This ring keeps a draw nut in the back of a chuck's plunger and takes the full 23 kN pull. Datum: the ring's front face, which seats in the plunger.

The plunger's pocket is 105.2 in diameter and 10 deep, with an R0.8 corner, and the ring may stand up to 2.3 out of it. Six M8 tapped holes in the pocket's floor lie on 86, at 45, 90, 135, 225, 270 and 315° from the jaws' line. Two jaw hooks, 30 wide, slide past on the jaws' line, 39.3 from the axis at the nearest. The nut's 70 mm collar bears on the datum face, and its 66 mm body passes through and must turn. The nut has twelve dimples, 6 behind the datum; the ring must carry a 5 mm ball and its 4.8 mm spring to click into them. No screw head may stand out at the back. We make 600 a year.

At 12 thick the ring stands 2 out of its pocket, within the limit, and has room for a cross hole. It is turned from 42CrMo4. The collar presses on it with about 76 MPa.

The bore is 66.2, so the nut turns freely. The outside is 105 with 1 mm chamfers, which clear the fillet in the pocket's corner. Two flats, 77.6 apart, pass the hooks with 0.5 to spare.

Six M8 cap screws carry 23 / 6 = 3.8 kN each. Their counterbores are 8.2 deep, so the 8 mm heads lie below the rear face and 3.8 of metal stays under them.

The ball and spring sit in a radial hole at 67.5°, midway between two screws, where the ring keeps its full width. It is drilled 5.1 for the ball and tapped M6 from the outside for a set screw that backs the spring.

The part in build123d (millimetres):

```python
"""Retaining ring."""

from math import cos, radians, sin
from build123d import *

CORE = {4: 3.3, 5: 4.2, 6: 5.1, 8: 6.8, 10: 8.5, 12: 10.3}  # tap drills
EDGE = 0.5
SEAT_CHAMFER = 1
RING_D, RING_T, RING_PLAY = 105, 12, 0.2
RING_CIRCLE = 86
RING_ANGLES = (45, 90, 135, 225, 270, 315)
RING_HOLE, RING_SEAT, RING_SEAT_DEEP = 9, 14, 8.2
RING_FLATS = 77.6  # clear the hooks' ends
NUT_D = 66
DETENT_Z = -RING_T / 2
DETENT_M = 6
DETENT_THREAD = 9
DETENT_ANGLE = sum(RING_ANGLES[:2]) / 2


def around(circle, angles):
    return [(circle / 2 * cos(radians(a)), circle / 2 * sin(radians(a))) for a in angles]


RING_SCREWS = around(RING_CIRCLE, RING_ANGLES)

with BuildPart() as ring:
    with BuildSketch():
        Circle(RING_D / 2)
        Circle((NUT_D + RING_PLAY) / 2, mode=Mode.SUBTRACT)
    extrude(amount=-RING_T)
    for edges, size in zip(ring.edges().filter_by(GeomType.CIRCLE).group_by(SortBy.RADIUS), (EDGE, SEAT_CHAMFER)):
        chamfer(edges, size)
    Box(RING_FLATS, RING_D + 1, 2 * RING_T, mode=Mode.INTERSECT)
    with Locations(*[Plane((x, y, -RING_T), z_dir=(0, 0, -1)) for x, y in RING_SCREWS]):
        CounterBoreHole(RING_HOLE / 2, RING_SEAT / 2, RING_SEAT_DEEP)
    with Locations(*[Plane((x, y, DETENT_Z), z_dir=(x, y, 0)) for x, y in around(RING_D, [DETENT_ANGLE])]):
        Hole(DETENT_M / 2, DETENT_THREAD)
        Hole(CORE[DETENT_M] / 2, RING_D / 2)

result = ring.part
```
